Two of these go into each robot arm, one in each of its largest drives. The part carries the motor's magnet ring on a 40 mm hollow shaft that turns 161 times for one turn of the joint, so its inertia counts 161² times at the arm.

Measure from the rear face of the shaft's rear bearing, backward. The bearing's inner ring is 43.6 mm across there, and its fixed outer ring starts at 48.4 mm. The magnet ring has a 72 mm bore, is 25 mm long, starts at 7.5 mm and is bonded. The motor's coils leave 88 mm free round it. The brake's hub begins at 41 mm, and a circlip behind it holds the whole stack against the bearing.

A key 4 mm wide stands 1.5 mm out of the shaft from 25.5 mm onward, and is fitted before this part slides on from behind. Peak motor torque is 7.5 N m.

Inertia decides the material. The body under the magnets weighs about 0.2 kg in aluminium and adds 1.67 × 10⁻⁴ × 161² = 4.3 kg m² at the joint. Steel would add about 12. It is turned from 7075-T6 bar.

It also spaces the stack on the shaft. At the front a 46 mm neck presses on the bearing's inner ring and clears the outer one by 1.2 mm all round. At the rear a 48 mm boss runs on to the brake's hub at 41 mm.

The magnet ring slides onto a 71.95 mm seat, which leaves 0.05 mm for adhesive. It stops against a collar 75 mm across and 2 mm thick, well inside the coils.

The keyway runs the full length, because the front end has to pass the key on its way in. About 13.5 mm of the key's straight flank works here: 375 N on 13.5 x 1.5 mm is 19 MPa.

CAD program (build123d, mm):

```python
"""Large rotor hub. The rear face of the shaft's rear bearing, from which the brief measures, is at z = -8; backward is -z."""

import math
from dataclasses import dataclass
from build123d import *

BOND = 0.05  # play of a bonded seat
LEAD = -0.5  # lead-in chamfer; at an outline's corner a negative size is a chamfer, a positive one a radius


@dataclass(eq=False)
class Drive:
    """A hollow actuator. z = 0 is the face between frame and gear; the output looks to +z."""

    name: str
    motor: str  # the size whose motor, brake, encoder and bearings it has
    gear: int  # strain wave gear: catalogue size and ratio
    ratio: int
    rated: int  # torque of motor and gear together
    peak: int
    od: float  # output bearing and flexspline brim
    pcd: float
    m: int  # thread of the gear's two bolt circles
    race_d: float
    brim: float
    ring_top: float
    spline_od: float  # circular spline
    out_pcd: float
    out_z: float
    pitch_d: float
    teeth_w: float
    cam_pcd: float  # wave generator
    cam_m: int
    cam_web: float
    flange: float  # frame
    web: float
    pilot_d: float
    shaft_d: float
    shaft_bore: float
    bearing_od: float  # rear bearing
    bearing_w: float
    front_od: float  # front bearing
    spring: tuple  # preloads the bearings: bore, sheet, free height, newtons
    seal_od: float
    key: tuple  # width, length, depth in the shaft
    clip: tuple  # thickness, groove diameter
    snap: tuple  # ring behind the front bearing, series WR: thickness, groove diameter, width
    stator_od: float
    stator_id: float
    stack: float
    lamination: tuple  # tip and width of a tooth, yoke, and a slot's opening
    end_turns: float
    rotor_bore: float
    brake_od: float
    brake_plate: float
    brake_core: float
    brake_gap: float  # the armature's stroke, at most
    post_r: float  # circle of the standoffs
    sensor_t: float
    hub_d: float
    window_w: float
    spoke_w: float
    spoke_root: float
    link_pcd: float
    link_m: int
    link_n: int
    link_web: float
    washer_t: float  # under the link's screws
    dowel: tuple  # between sensor and link: diameter, length, radius of its place, depth in the sensor
    board_post: float  # height of the sensor board's standoffs
    bundle_r: float  # from the axis to the cable bracket's finger
    stay: tuple  # tip of the cable stay: from the axis, and to the side
    screws: tuple  # lengths: mount, frame, cam, sensor, link

    def __post_init__(s):
        s.frame_od = s.stator_od + 14
        s.brake_pcd = s.stator_od + 7
        s.abut_d = (s.shaft_d + s.bearing_od) / 2
        s.front_d, s.track_d, s.disc_d = s.shaft_d + 5, s.shaft_d + 2, s.shaft_d - 2
        s.step_z = s.bearing_w - s.web
        s.rib_z = s.step_z + SPRING_H + SHIM_T
        s.cam_z = s.out_z - s.teeth_w - 1
        s.nose_z = s.cam_z - s.cam_m - 3
        s.front_z = s.nose_z - s.bearing_w
        s.stack_front = -s.web - 1 - s.end_turns
        s.stack_rear = s.stack_front - s.stack
        s.brake_front = s.stack_rear - s.end_turns - 2
        s.clip_z = s.brake_front - 3 * s.brake_plate - 2
        s.brake_rear = s.brake_front - 3 * s.brake_plate - s.brake_core
        s.frame_end = s.brake_rear + BRAKE_FLANGE
        s.rear = s.brake_rear - ENCODER_H
        s.disc_z = s.brake_rear - 1
        s.flex_wall = round(s.pitch_d / 120, 1)
        s.core_bore = 1.2 * s.shaft_d + 6
        s.encoder_od = s.shaft_d + 26
        s.socket_r = s.brake_od / 2 + 5
        s.key_z = s.clip_z + 1.5 + s.key[1] / 2
        s.snap_z = s.front_z - s.snap[0] - SNAP_PLAY
        s.journal_z = s.snap_z - SNAP_LAND
        s.oil_seal_z = s.journal_z - 0.5 - OIL_SEAL_W
        s.nose_seal_z = s.out_z + GASKET_GAP + OIL_SEAL_W + 0.5
        s.tube_od = s.shaft_bore - 1
        s.sensor_od = s.spline_od + 5
        s.spoke_r = s.hub_d / 2 + 1 + s.window_w / 2
        s.rim_r = s.spoke_r + s.window_w / 2
        s.grease_r = s.rim_r + 1.5
        s.sensor_face = s.out_z + s.sensor_t
        s.hub_face = s.sensor_face + s.m + 2
        s.hub_top = s.hub_face + HUB_PILOT
        s.spigot_d = s.tube_od + 10
        s.link_face = s.hub_face + s.link_web
        s.dowel_z = s.hub_face - s.dowel[3]
        s.board_x = math.sqrt(s.post_r**2 - (BOARD_PITCH / 2) ** 2)


BRAKE_FLANGE = 3
ENCODER_H = 11
HUB_PILOT = 2.5
SPRING_H = 1.5
SHIM_T = 0.3
SNAP_PLAY = 0.1
SNAP_LAND = 1
GASKET_GAP = 0.8
OIL_SEAL_W = 4
BOARD_PITCH = 36
LARGE = Drive("Large", "Large", gear=40, ratio=160, rated=382, peak=841, od=170, pcd=158, m=6, race_d=141, brim=4, ring_top=33,
              spline_od=135, out_pcd=122, out_z=51, pitch_d=102, teeth_w=18, cam_pcd=55, cam_m=4, cam_web=6,
              flange=10, web=8, pilot_d=145, shaft_d=40, shaft_bore=31, bearing_od=52, bearing_w=7, front_od=58, spring=(45, 0.5, 3.7, 65),
              seal_od=52, key=(4, 25, 2.5), clip=(1.75, 37.5), snap=(1.5, 43.6, 2.3),
              stator_od=115, stator_id=87, stack=25, lamination=(1, 5.5, 3, 2), end_turns=6.5, rotor_bore=72,
              brake_od=96, brake_plate=3, brake_core=13, brake_gap=0.2, post_r=52,
              sensor_t=12, hub_d=92, window_w=8, spoke_w=2.8, spoke_root=2.75, link_pcd=75, link_m=8, link_n=12, link_web=15, washer_t=2, dowel=(6, 24, 40, 9),
              board_post=12, bundle_r=6, stay=(110, 0), screws=(55, 40, 12, 20, 25))


def corners(points):
    """A closed outline with its corners worked out: (x, y), or (x, y, radius) where an arc leads there (positive: to the left)."""
    out = []
    for before, (x, y, *size), after in zip(points[-1:] + points, points, points[1:] + points[:1]):
        if not size or not size[0]:
            out.append((x, y))
            continue
        here = Vector(x, y)
        back, on = (Vector(*before[:2]) - here).normalized(), (Vector(*after[:2]) - here).normalized()
        reach = -size[0] if size[0] < 0 else size[0] / math.tan(math.radians(back.get_angle(on)) / 2)
        a, b = here + back * reach, here + on * reach
        out += [(a.X, a.Y), (b.X, b.Y) if size[0] < 0 else (b.X, b.Y, math.copysign(size[0], on.cross(back).Z))]
    return out


def outline(points, plane=Plane.XZ):
    """The sketch of a closed outline; on the default plane, the half section of a turned piece."""
    path = corners(points)
    with BuildSketch(plane) as sketch:
        with BuildLine():
            for a, b in zip(path, path[1:] + path[:1]):
                if len(b) == 3:
                    RadiusArc(a[:2], b[:2], -b[2])
                else:
                    Line(a[:2], b)
        make_face()
    return sketch.sketch


def lengthwise(plane):
    """The plane of a half section round that plane's z axis."""
    return Plane(plane.origin, x_dir=plane.x_dir, z_dir=-plane.y_dir)


def turn(points, plane=Plane.XY, mode=Mode.ADD):
    """Revolves (radius, z) points about the plane's z axis."""
    revolve(outline(points, lengthwise(plane)), Axis(plane.origin, plane.z_dir), mode=mode)


def rotor_hub_section(s):
    bore, boss, seat = s.shaft_d / 2, s.shaft_d / 2 + 4, (s.rotor_bore - BOND) / 2
    return [(bore, -s.web, -0.3), (s.abut_d / 2, -s.web), (s.abut_d / 2, s.stack_front + 2), (seat + 1.5, s.stack_front + 2, LEAD), (seat + 1.5, s.stack_front),
            (seat, s.stack_front), (seat, s.stack_rear, LEAD), (boss, s.stack_rear), (boss, s.brake_front, LEAD), (bore, s.brake_front, -0.3)]


def keyway_top(s):
    return s.shaft_d / 2 + s.key[0] - s.key[2] + 0.2


def keyway(s):
    with Locations((0, 0, s.rear)):
        Box(keyway_top(s), s.key[0], -s.rear, align=(Align.MIN, Align.CENTER, Align.MIN), mode=Mode.SUBTRACT)


s = LARGE

with BuildPart() as hub:
    turn(rotor_hub_section(s))
    keyway(s)

result = hub.part
```
